- Top member of a framed cupboard door that turns down on hinges at its lower edge and then serves as a shelf.
- Datum: middle of the door's lower edge, seen from the front.
- Two uprights, 18 mm thick and 49 mm wide, stand 166 mm apart. Each has a central groove 6 mm wide and 10 mm deep; from 213 mm up it is deepened to 30 mm, as an open mortise for this piece.
- The door's opening ends 203 mm up. A panel 5.8 mm thick at its edge enters this piece by 6 mm and may swell 4 mm more.
- Hinge axis: 1.75 mm below the lower edge and 2.5 mm in front of the face.
- A fixed board lies 252 mm up, over the whole thickness of the door; the door must swing clear of it.
- A knob on an M4 screw sits at the middle, 229 mm up.
- A 10 x 3 mm magnet sits in the back, 50 mm right, 238 mm up.
- One stay, on the left upright 133 mm up, holds the open door level; the right upright has none.
- Open, the door carries 100 N, at worst at the right end of this piece.
- 100 needed a year.

The swing decides the top edge. With a square edge, the rear corner is 253.6 mm from the hinge axis, and the board above is 253.75 mm from it, so they would all but touch. I let the edge fall 5 degrees to the back. The front corner then governs, and the clearance is 1 mm.

The rail is oak, 18 mm thick and 48 mm high. Only the left upright has a stay, so the rail works as an arm from its left shoulder. If the rest of the frame took no share, 100 N at the right end would give 100 x 166 = 16,600 Nmm there, about 7 MPa in the rail; oak breaks at about 90 MPa. In the joint one shoulder bears and the tenon pulls, 6 mm apart: 16,600 / 6 = 2,770 N, or about 1.3 MPa on the glue of its two faces, which a sound joint in oak holds.

Tenons that only filled the uprights' 10 mm grooves would give little glue area for a door used as a shelf. These are 29.5 mm long and 5.9 mm thick, for mortises cut deeper than the grooves. The lower edge has a 6 x 10 mm groove for the panel and a 4 mm chamfer in front. The magnet's pocket is 10.1 mm across and 3 mm deep, so the magnet lies flush.

CAD program (CadQuery, mm):

```python
"""Drop top rail.

The origin is the middle of the opening's upper edge, 203 mm above the door's lower edge, on the door's back.
x runs to the right seen from the front, y up and z to the front.
"""

from math import radians, tan
import cadquery as cq

WIDTH, BAY = 800, 500  # the whole case, and its deep left part
BOARD = 20
SIDE = 22
CUPBOARD_SIDE = 28
TOWER_X = BAY - SIDE
FOOT_H = 68
LEG_H = 274
Z_BOTTOM = FOOT_H + BOARD  # upper faces of the cabinet's three lowest boards
Z_MIDDLE = Z_BOTTOM + LEG_H + BOARD
Z_BASE = Z_MIDDLE + LEG_H + BOARD
FIT = 0.1
GAP = 1
FRAME_T, STICKING = 18, 4
LIP = 6
TONGUE = 10
FALL_TENON = 30
BACK_BEVEL = 5
SILL_H = 21
CUPBOARD = WIDTH - TOWER_X - 2 * CUPBOARD_SIDE
DROP_DOOR = dict(width=CUPBOARD - 2 * GAP, height=LEG_H - SILL_H - 2 * GAP, stile=49, top=48, bottom=56)
CATCH = 24
MAGNET_X = 50
MAGNET_D = 10
MAGNET_T = 3
DROP_KNOB = 229
KNOB_HOLE = 4.5


def sight(frame):
    return frame["width"] - 2 * frame["stile"], frame["height"] - frame["top"] - frame["bottom"]


DROP_Z = Z_MIDDLE + SILL_H + GAP  # the door's lower edge
DROP_MID = DROP_Z + DROP_DOOR["bottom"] + sight(DROP_DOOR)[1] / 2
DROP_TOP = DROP_MID + sight(DROP_DOOR)[1] / 2  # sight edge of its top rail
MAGNET_Z = Z_BASE - BOARD - CATCH / 2 - 2


def back_bevel(top, z):
    """A point on the top edge, which falls to the back so that the door swings clear of the board above."""
    return top - (FRAME_T - z) * tan(radians(BACK_BEVEL)), z


half = sight(DROP_DOOR)[0] / 2
top = DROP_DOOR["top"]

# Rail between the shoulders, with its panel groove and chamfered sight edge
rail = (
    cq.Workplane("YZ")
    .polyline([
        (0, 0),
        back_bevel(top, 0),
        back_bevel(top, FRAME_T),
        (STICKING, FRAME_T),
        (0, FRAME_T - STICKING),
        (0, FRAME_T - LIP),
        (TONGUE, FRAME_T - LIP),
        (TONGUE, LIP),
        (0, LIP),
    ])
    .close()
    .extrude(half, both=True)
)

# Tenons at both ends
z0, z1 = LIP + FIT / 2, FRAME_T - LIP - FIT / 2
tenons = (
    cq.Workplane("YZ")
    .polyline([(TONGUE, z0), back_bevel(top, z0), back_bevel(top, z1), (TONGUE, z1)])
    .close()
    .extrude(half + FALL_TENON - 0.5, both=True)
)

knob_hole = (
    cq.Workplane("XY")
    .center(0, DROP_Z + DROP_KNOB - DROP_TOP)
    .circle(KNOB_HOLE / 2)
    .extrude(FRAME_T)
)
magnet_hole = (
    cq.Workplane("XY")
    .center(MAGNET_X, MAGNET_Z - DROP_TOP)
    .circle((MAGNET_D + FIT) / 2)
    .extrude(MAGNET_T)
)

result = rail.union(tenons).cut(knob_hole).cut(magnet_hole)
```
